- Carries the drive for a robot's last axis through the forearm, inside another rotating shaft.
- Datum: the driven end, 0 mm.
- A gear sits on it from 0 to 28 mm and another from 972 to 996 mm. Both have 14.99 mm bores and keyways for 5 × 5 × 16 keys, and both are pressed on.
- Two needle bearings for a 15 mm shaft run directly on it, at 34.5–50.5 and 950.5–966.5 mm.
- Between them the outer shaft's bore is 20 mm.
- Torque 11 Nm at peak, both ways; up to 1,250 rpm.
- The gears behind it reduce 16.4:1, and its twist shows at the tool.
- Its ends run in oil.
- Annual quantity 1,000.

Needles run straight on the surface, so it must be hard and ground. Hardened shafting comes that way; it is sawn to 996 mm, ground, slotted and chamfered. One diameter, 15.011 mm, serves the whole length and gives the gears 0.02 mm of press.

Even counting only the 12 mm left under a key slot, 11 Nm gives 16 × 11,000 / (π × 12³) = 32 MPa, so strength is no issue. The shaft winds up by 1.5° over its length, which the gears reduce to 0.09° at the tool.

Whirling matters more on a thin rod with 916 mm between bearings: its first critical speed is about 2,180 rpm, 1.7 times the top speed. It has 2.5 mm of room all round in the outer shaft.

Each end has a slot 5 mm wide, 16 mm long and 3 mm deep, centred at 14 and 984 mm.

The part in CadQuery (millimetres):

```python
"""Turn shaft."""

import cadquery as cq

SEAT = {15: 15.011}  # m5 under a bearing's inner ring
LEAD = 0.5  # lead-in chamfer

# A DIN 6885 key in a shaft of that diameter.
shaft, width, length, sunk = 15, 5, 16, 3
floor = shaft / 2 - sunk

TURN_SHAFT_LENGTH = 996
TURN_SHAFT_KEYS = (14, 984)

piece = (
    cq.Workplane("XY")
    .circle(SEAT[15] / 2)
    .extrude(TURN_SHAFT_LENGTH)
    .faces("|Z")
    .edges()
    .chamfer(LEAD)
)

slots = (
    cq.Workplane("YZ", origin=(floor, 0, 0))
    .pushPoints([(0, z) for z in TURN_SHAFT_KEYS])
    .slot2D(length, width, 90)
    .extrude(sunk + 1)
)

result = piece.cut(slots)
```
